To open the switch, a small solenoid or a push button moves one plunger, and this bar passes the movement to two latches at the far side of the frame.

Datum: the 5 mm rod on which the bar swings, at the plunger's axis. Clips on the rod hold the bar sideways; their inner faces are 1.5 mm to the left and 58.1 mm to the right.

- Plunger: its 3 mm pin crosses a 2.5 mm wide fork, 75 mm above the rod and 9.25 mm in front, and moves 4.5 mm rearward. The solenoid is lowered in from above after the bar.
- Latches: both lie 61.3 to 64.3 mm to the right. Their tails end 1.8 mm above and below a height of 40 mm, with front faces 9.8 mm ahead of the rod. A closed latch lets go once its tail has moved 1.1 mm rearward.
- Frame cheek: at 64.5 mm. A stop pin reaches 5.5 mm in from it at that same height; its rear side is 12.3 mm ahead of the rod.
- Solenoid's yoke and shelf: their front stands 2 mm behind the rod, from 58 mm above it upward.
- Selector lever: 40 to 54 mm to the right, it sweeps through the plane of the latch tails' front faces, down to 49 mm above the rod.

At rest the bar must not touch the latches. With dry joints they ask an estimated 25 N at the plunger, or 25 x 75 / 40 = 47 N at their tails. 10,000 a year.

Plunger and latches lie more than 60 mm apart sideways, so the bar is a broad plate with flanges bent back at its ends. It is stamped from DC01 in a progressive die and zinc plated; the forces are too small to call for anything stronger.

Sheet of 2 mm fits the 2.5 mm between stop pin and latch tails. The 0.5 mm left over lets the latches drop fully home.

- **Pivot:** two ears, 57 mm apart, with 5.2 mm holes. The wide stance keeps the bar from skewing far between a push at one side and a load at the other. Twist about the rod is left to the plate, 57 mm long and on average 58 mm high: 25 x 75 = 1,875 N mm costs 1,875 x 57 x 40 / (80,000 x 58 x 2³ / 3) = 0.35 mm at the tongue. The rod has 0.1 mm of play each way in the ears and in the frame's cheeks, so under load the left ear gives 0.15 mm rearward and the right one 0.18 mm forward. That costs the tongue 0.33 x 63 / 57 - 0.15 x 35 / 75 = 0.29 mm, and the pin's play in the fork 0.075 x 40 / 75 = 0.04 mm.
- **Fork:** part of the left flange, so the plunger pushes on the sheet's edge, where it is stiff. Its 3.15 mm slot is open at the top, and the plunger's pin drops in as the solenoid is lowered.
- **Tongue:** 7.2 mm wide, so it reaches both tails at once, and it ends 0.7 mm from the cheek. It moves 4.5 x 40 / 75 = 2.4 mm. Less the gap of 0.5 mm, the twist of 0.35 mm and the play of 0.33 mm, that leaves 1.2 mm for the 1.1 mm that a tail needs: enough, but with little to spare, so the holes must not be made wider.

The model, in build123d:

```python
"""Trip bar. x runs to the right, y rearward and w, the model's z, upward.
The brief's datum, the rod at the plunger's axis, lies at x 36, y -71, w -40."""

from math import atan2, cos, degrees, dist, radians, sin
from build123d import *

SHEET = 2.5
CHEEK_RIGHT = 103
INNER_RIGHT = CHEEK_RIGHT - SHEET
PIN = 5
THIN, THIN_BEND = 2, 1.6  # the bar's sheet, and the inner radius of its bends
SELECTOR_PIVOT = (-78, 22)
TRIP_PIVOT, TRIP_FACE, TRIP_EAR_X = (-71, -40), -81.3, 93
STROKE = 4.5
FORK_Y = SELECTOR_PIVOT[0] - STROKE / 2
FORK_PIN = 3
BUTTON_X = (36, 77)
BUTTON_W = 35


def polar(centre, radius, angle):
    return centre[0] + radius * cos(radians(angle)), centre[1] + radius * sin(radians(angle))


def heading(a, b):
    return degrees(atan2(b[1] - a[1], b[0] - a[0]))


ORIGIN = (0, 0)
FORK_SLOT = ((FORK_Y, BUTTON_W - 1), (FORK_Y, BUTTON_W + 8))


def outline(*corners):
    """A polygon; a third number rounds that corner."""
    points = [c[:2] for c in corners]
    if sum(a[0] * b[1] - a[1] * b[0] for a, b in zip(points, points[1:] + points[:1])) < 0:
        points.reverse()
    with BuildSketch() as s:
        Polygon(*points, align=None)
        for a, b, radius in (c for c in corners if len(c) == 3):
            fillet(s.vertices().sort_by_distance((a, b, 0))[0], radius)
    return s.sketch


def oblong(a0, a1, b0, b1, radius=0, grow=0):
    wide, high = abs(a1 - a0) + 2 * grow, abs(b1 - b0) + 2 * grow
    with BuildSketch() as s, Locations(((a0 + a1) / 2, (b0 + b1) / 2)):
        RectangleRounded(wide, high, radius) if radius else Rectangle(wide, high)
    return s.sketch


def discs(diameter, *centres):
    with BuildSketch() as s, Locations(*(centres or [ORIGIN])):
        Circle(diameter / 2)
    return s.sketch


def slots(width, *ends):
    with BuildSketch() as s:
        for a, b in ends:
            with Locations(((a[0] + b[0]) / 2, (a[1] + b[1]) / 2)):
                SlotCenterToCenter(dist(a, b), width, rotation=heading(a, b))
    return s.sketch


def bent(path, thick, radius):
    """The section of a strip that is bent along a centre line, with this inner radius."""
    ways = [heading(a, b) for a, b in zip(path, path[1:])]
    edges = {1: [], -1: []}
    for point, before, after in zip(path, ways[:1] + ways, ways + ways[-1:]):
        turn = (after - before + 180) % 360 - 180
        for side, edge in edges.items():
            corner = polar(point, thick / 2 / cos(radians(turn / 2)), before + turn / 2 + side * 90)
            edge.append((*corner, radius + thick * (side * turn < 0)) if turn else corner)
    return outline(*edges[1], *reversed(edges[-1]))


def mirrored(half):
    """The upper half of an outline, and its image below."""
    return [*half, *((c[0], -c[1], *c[2:]) for c in reversed(half))]


def prism(plane, sketch, start, end, taper, mode, blend=0):
    """Extrudes a sketch between two levels; with a taper it narrows from the start, and a blend rounds the edges of its end."""
    base, way = plane.offset(start), plane.z_dir * (1 if end > start else -1)
    solids = []
    for face in sketch.faces():
        solid = extrude(face.moved(base.location), abs(end - start), dir=way, mode=Mode.PRIVATE).solid()
        if taper:
            walls = [f for f in solid.faces() if abs(f.normal_at().dot(way)) < 0.5]
            solid = solid.draft(walls, Plane(base.origin, z_dir=way), taper)
        if blend:
            solid = solid.fillet(blend, solid.faces().sort_by(Axis(base.origin, way))[-1].edges())
        solids.append(solid)
    add(solids, mode=mode)


ADD = Mode.ADD
CUT = Mode.SUBTRACT


def extrude_x(sketch, x0, x1, mode=ADD, taper=0, blend=0):
    """The sketch is in (y, w)."""
    prism(Plane.YZ, sketch, x0, x1, taper, mode, blend)


def extrude_y(sketch, y0, y1, mode=ADD, taper=0, blend=0):
    """The sketch is in (x, w)."""
    prism(Plane.XZ, sketch, -y0, -y1, taper, mode, blend)


def extrude_z(sketch, w0, w1, mode=ADD, taper=0, blend=0):
    """The sketch is in (x, y)."""
    prism(Plane.XY, sketch, w0, w1, taper, mode, blend)


x, y, w, web = BUTTON_X[0], -73.5, TRIP_PIVOT[1], TRIP_FACE - 1
tongue = mirrored([(96, -3.6, 3), (INNER_RIGHT - 0.7, -3.6, 0.5)])
with BuildPart() as p:
    extrude_z(bent([(x, y), (x, web), (x + 10, web)], THIN, THIN_BEND), w - 6, 22)
    extrude_z(bent([(x + 8, web), (TRIP_EAR_X, web), (TRIP_EAR_X, y)], THIN, THIN_BEND), w - 6, w + 6)
    extrude_y(outline((x + 8, w), (87, w), (87, -25, 5), *tongue, (72, 6), (x + 10, 22), (x + 8, 22)), web - 1, web + 1)
    extrude_x(outline((y, 20), (y, 28, 3), (FORK_Y + 4.3, 32, 3), (FORK_Y + 4.3, BUTTON_W + 4, 1), (FORK_Y - 4.3, BUTTON_W + 4, 1), (FORK_Y - 4.3, 27, 2), (web + 2.6, 24), (web + 2.6, 20)), x - 1, x + 1)
    extrude_x(slots(FORK_PIN + 0.15, FORK_SLOT), x - 1, x + 1, CUT)
    for ear in (x, TRIP_EAR_X):
        extrude_x(oblong(y - 5, TRIP_PIVOT[0] + 6, w - 6, w + 6, 3), ear - 1, ear + 1)
    extrude_x(discs(PIN + 0.2, TRIP_PIVOT), x - 1, TRIP_EAR_X + 1, CUT)

result = p.part
```
